- Carries a short 8 mm cross shaft in the wall of a greased gear room, with a bevel gear inside and a belt pulley outside.
- Distances run outward along the shaft from the point where the gear axes meet.
- The gear's shim stops against the inner bearing at 20 mm; the pulley's boss stops against the outer one at 35.5 mm.
- Wall: 28 mm bore from 21 to 29 mm, then a flat face with four M3 threads on a 44 mm circle, in a recess 53 mm across that ends at 36 mm. The threads run right through into the gear room.
- Belt pull 60 N, at up to 50.5 mm; gear force about 45 N; up to 6,000 rpm.
- Fluid grease must not pass to the belt side.
- Gear, shaft and pulley should be set on a bench beforehand.
- Two in each robot, 2,000 a year.

The two stops leave 15.5 mm for both bearings. Two sealed 698 bearings (8 × 19 × 6 mm) fit, with a 3.5 mm shoulder between them that fixes both outer rings. Their centres are 9.5 mm apart. The belt alone then loads the outer one with 60 × (50.5 − 23) / 9.5 ≈ 174 N, which is light for this size.

A turned sleeve in 6061-T6 holds them. Its 28 mm spigot has 0.02 mm of play and centres the shaft. The flange, 52 mm across and 3 mm thick, sets the depth and takes four M3 screws. The whole set can be shimmed outside and dropped in.

The sealed bearings stop grease inside the sleeve. Outside, an O-ring of 1.5 mm cord lies in a groove in the spigot. The gap from groove to bore is 1.2 mm, so the cord is squeezed by about a fifth. Beneath the groove 3.3 mm of wall remains over the inner bearing. The four M3 threads open into the gear room, outside the O-ring, so their screws are set with medium threadlocker, which also seals the threads.

The model, in FreeCAD:

```python
"""Bevel cartridge."""

import math
import FreeCAD as App
import Part
from FreeCAD import Vector

LEAD_IN = 0.5
PLAY = 0.02  # comes off every spigot and shaft that slides into its seat; the seats are gauged to H7
PRESS = 0.01
CLEAR = {3: 3.4}


def circle(diameter, count, start=0):
    """Points evenly spaced on a bolt circle."""
    return [radial(diameter / 2, start + 360 * k / count) for k in range(count)]


def radial(radius, angle):
    return radius * math.cos(math.radians(angle)), radius * math.sin(math.radians(angle))


BEVEL_BACK = 20
CARTRIDGE_D, CARTRIDGE_FLANGE, CARTRIDGE_CIRCLE, CARTRIDGE_SEAT = 28, 52, 44, -29
CARTRIDGE_END = 35.5
CARTRIDGE_GROOVE = (25.6, 24.5, 26.5)


def revolved(profile):
    """Revolves corners given as diameter and height."""
    points = [Vector(d / 2, 0, z) for d, z in profile]
    face = Part.Face(Part.makePolygon(points + points[:1]))
    return face.revolve(Vector(0, 0, 0), Vector(0, 0, 1), 360)


spigot = CARTRIDGE_D - PLAY
seat = -CARTRIDGE_SEAT
flange_top = 3 - CARTRIDGE_SEAT
root, groove_start, groove_end = CARTRIDGE_GROOVE

outside = [
    (spigot - 2 * LEAD_IN, BEVEL_BACK),
    (spigot, BEVEL_BACK + LEAD_IN),
    (spigot, groove_start),
    (root, groove_start),
    (root, groove_end),
    (spigot, groove_end),
    (spigot, seat),
    (CARTRIDGE_FLANGE - 2 * LEAD_IN, seat),
    (CARTRIDGE_FLANGE, seat + LEAD_IN),
    (CARTRIDGE_FLANGE, flange_top - LEAD_IN),
    (CARTRIDGE_FLANGE - 2 * LEAD_IN, flange_top),
    (26, flange_top),
    (26, CARTRIDGE_END - LEAD_IN),
    (26 - 2 * LEAD_IN, CARTRIDGE_END),
]

# Two bearing seats with a shoulder between them
bearing = 19 - PRESS
edge = 0.3
inside = [
    (bearing + 2 * edge, BEVEL_BACK),
    (bearing, BEVEL_BACK + edge),
    (bearing, BEVEL_BACK + 6),
    (16 + 2 * edge, BEVEL_BACK + 6),
    (16, BEVEL_BACK + 6 + edge),
    (16, CARTRIDGE_END - 6 - edge),
    (16 + 2 * edge, CARTRIDGE_END - 6),
    (bearing, CARTRIDGE_END - 6),
    (bearing, CARTRIDGE_END - edge),
    (bearing + 2 * edge, CARTRIDGE_END),
]

body = revolved(outside + inside[::-1])

# Screw holes
screw_holes = [
    Part.makeCylinder(CLEAR[3] / 2, 4, Vector(x, y, flange_top - 4))
    for x, y in circle(CARTRIDGE_CIRCLE, 4, 45)
]

result = body.cut(screw_holes)
Part.show(result)
```
